We need the plate that joins a 40 kg humanoid's torso to its pelvis. Datum: centre of its underside; x sideways, y backward, z up.

- Pelvis, below: eight tapped M5 holes at x ±30 and ±47, y ±49.
- Torso side frames: their feet rest at z 10, with tapped M5 holes at x ±66.5, y ±38. Their skirts stand 144 apart.
- Front panel and battery lid close against the edges at y ±57.5.
- The battery slides in from behind on two skids, x ±18 to ±21, just above z 10.
- Each leg's two leads pass at x ±13, y -45, in a bush of 16 diameter.
- An inertial sensor sits on top, with two M3 screws at x ±10, y -30.

Both hips together can pitch the torso with 240 Nm. No screw head may stand proud. 100 a year.

The plate carries 240 Nm between two screw patterns. Across the pelvis rows, 98 mm apart, that is 240 / 0.098 / 4 = 612 N a screw. Across the frame screws, 76 mm apart, it is 240 / 0.076 / 2 = 1.6 kN.

I mill it from 6061-T6, 144 x 115 x 10 mm, from both sides. The pelvis screws go in from above and the frame screws from below. All heads sink 5.5 mm, which leaves 4.5 mm of metal under them.

Three pockets from above leave a 3 mm floor. The outer two stop at y ±41, short of the pelvis screws' counterbores. The middle one starts at y -22, so the lead holes and the sensor's threads keep the full 10 mm. The two ribs between the pockets are 3 mm wide and lie at x ±18 to ±21, right under the battery's skids. Pocket corners have a 5.5 mm radius for the cutter.

CAD program (CadQuery, mm):

```python
"""Torso floor. Here z counts from the robot's shoulder axis: the underside, the brief's z 0, lies at z -345."""

import cadquery as cq

CLEAR = {2.5: 2.9, 3: 3.4, 4: 4.5, 5: 5.5, 6: 6.6}
COUNTERBORE = {3: 6.5, 4: 8, 5: 9.5}
CORNER = 5.5
CABLE_BUSH = 16
TORSO_BOTTOM = -345
FLOOR = 10
PANEL_HALF = 72
TORSO_PROFILE = ((52, 74), (75, 56), (75, -55), (72, -74), (59, -345))
SHEET = 1.5
FLOOR_SCREWS = [(x, y) for x in (-66.5, 66.5) for y in (-38, 38)]
PELVIS_SCREWS = [(x, y) for x in (30, 47) for y in (-49, 49)]

FLOOR_TOP = TORSO_BOTTOM + FLOOR
LEG_CABLES, IMU_SCREWS, FLOOR_RIB = ((13, -45), (-13, -45)), ((-10, -30), (10, -30)), (18, 21)


def pocket(x0, x1, front, back):
    """A round-cornered block that reaches from 3 mm above the underside to the floor's top."""
    bottom = TORSO_BOTTOM + 3
    return (
        cq.Workplane("XY", origin=(x0, front, bottom))
        .box(x1 - x0, back - front, FLOOR_TOP - bottom, centered=False)
        .edges("|Z")
        .fillet(CORNER)
    )


depth = TORSO_PROFILE[4][0] - SHEET
pelvis = [(way * x, y) for x, y in PELVIS_SCREWS for way in (-1, 1)]

floor = cq.Workplane("XY", origin=(0, 0, TORSO_BOTTOM)).box(
    2 * PANEL_HALF, 2 * depth, FLOOR, centered=(True, True, False)
)
for x0, x1, front in ((-59, -FLOOR_RIB[1], -41), (-FLOOR_RIB[0], FLOOR_RIB[0], -22), (FLOOR_RIB[1], 59, -41)):       # pockets between ribs
    floor = floor.cut(pocket(x0, x1, front, 41))

floor = (
    floor.faces(">Z").workplane(origin=(0, 0, FLOOR_TOP))
    .pushPoints(pelvis)
    .cboreHole(CLEAR[5], COUNTERBORE[5], 5.5)
    .faces("<Z").workplane(origin=(0, 0, TORSO_BOTTOM))
    .pushPoints(FLOOR_SCREWS)
    .cboreHole(CLEAR[5], COUNTERBORE[5], 5.5)
    .faces(">Z").workplane(origin=(0, 0, FLOOR_TOP))
    .pushPoints(LEG_CABLES)
    .hole(CABLE_BUSH)
    .faces(">Z").workplane(origin=(0, 0, FLOOR_TOP))
    .pushPoints(IMU_SCREWS)
    .hole(3)
)

result = floor
```
